Design the plate that takes the thrust of a small water cylinder, yet lets the cylinder swing about 8° from side to side. The cylinder's only rear fitting is a nozzle, 4 mm across at the tip, inside a soft tube of 3 x 5 mm that swells to 5.7 mm there; the tube runs on through the plate. Its axis lies 22.3 mm above the base. The plate stands on the base across the thrust, and is braced by a 3 mm foot plate, 14 mm high, with a 3.2 mm slot open at the top and its floor 7 mm above the base. Expect 20 N of push, 45 N in a shove. Yearly need: 20,000.

The tube itself serves as the joint. A 4.5 mm hole grips the 5 mm tube but stops the nozzle inside it, so the nozzle's end bears through the tube wall on a ring of about 9 mm². That is 2.2 MPa at 20 N. The soft wall lets the barrel swing without a pin.

The plate is routed from 3 mm plywood. It is 20 mm wide at the base and tapers to a 7 mm radius round the hole, which leaves 4.7 mm of wood beside it. A slot 7 mm high and 3.2 mm wide in the lower edge drops over the foot plate, which then supports the eye up to 14 mm. Only 8.3 mm stands free below the thrust line. A 45 N shove bends the 16 mm wide section there to 45 x 8.3/24.5 = 15 MPa.

CAD program (FreeCAD, mm):

```python
"""Anchor eye, drawn lying flat: y is the height over the base's top, and the thickness runs along z."""

import math
import FreeCAD as App
import Part
from FreeCAD import Vector

PLY = 3  # sanded to 0.1
GLUE_SLOT = 3.2
RELIEF = 0.8
HEAD_D = 14
BASE_T = 9
ANCHOR_FOOT_H = 14
ANCHOR_EYE_W = 20
ANCHOR_EYE_R = 7
ANCHOR_HOLE = 4.5
DISC_GAP = 9
DISC_Z = BASE_T + PLY + DISC_GAP  # height over the table, under the base, of the underside of a turning disc
TURN_Z = DISC_Z + PLY + HEAD_D / 2 + 0.3  # and of the cylinder's axis: its plunger's head clears that disc by 0.3


def along(point, length, angle):
    a = math.radians(angle)
    return point + Vector(length * math.cos(a), length * math.sin(a), 0)


def relieve(corner, angle):
    """Clears a square inside corner whose open side lies toward angle."""
    centre = along(corner, RELIEF - 0.01, angle)
    return Part.makeCylinder(RELIEF, PLY, centre).rotated(centre, Vector(0, 0, 1), angle)


eye = Vector(0, TURN_Z - BASE_T, 0)

# The sides run from the foot's corners, tangent to the round head
left = Vector(-ANCHOR_EYE_W / 2, 0, 0)
right = Vector(ANCHOR_EYE_W / 2, 0, 0)
to_eye = eye - right
normal = math.degrees(math.atan2(to_eye.y, to_eye.x) - math.acos(-ANCHOR_EYE_R / to_eye.Length))
head_right = along(eye, ANCHOR_EYE_R, normal)
head_left = Vector(-head_right.x, head_right.y, 0)
outline = Part.Wire([
    Part.LineSegment(left, right).toShape(),
    Part.LineSegment(right, head_right).toShape(),
    Part.Arc(head_right, along(eye, ANCHOR_EYE_R, 90), head_left).toShape(),
    Part.LineSegment(head_left, left).toShape(),
])
plate = Part.Face(outline).extrude(Vector(0, 0, PLY))

# A halving slot, from the middle of its floor down through the foot
floor = Vector(0, ANCHOR_FOOT_H / 2, 0)
notch = Part.makeBox(GLUE_SLOT, ANCHOR_FOOT_H, PLY, floor - Vector(GLUE_SLOT / 2, ANCHOR_FOOT_H, 0))
plate = plate.cut(notch)
for side in (1, -1):
    plate = plate.cut(relieve(floor + Vector(side * GLUE_SLOT / 2, 0, 0), -90 - side * 45))

plate = plate.cut(Part.makeCylinder(ANCHOR_HOLE / 2, PLY, eye))

result = plate
Part.show(result)
```
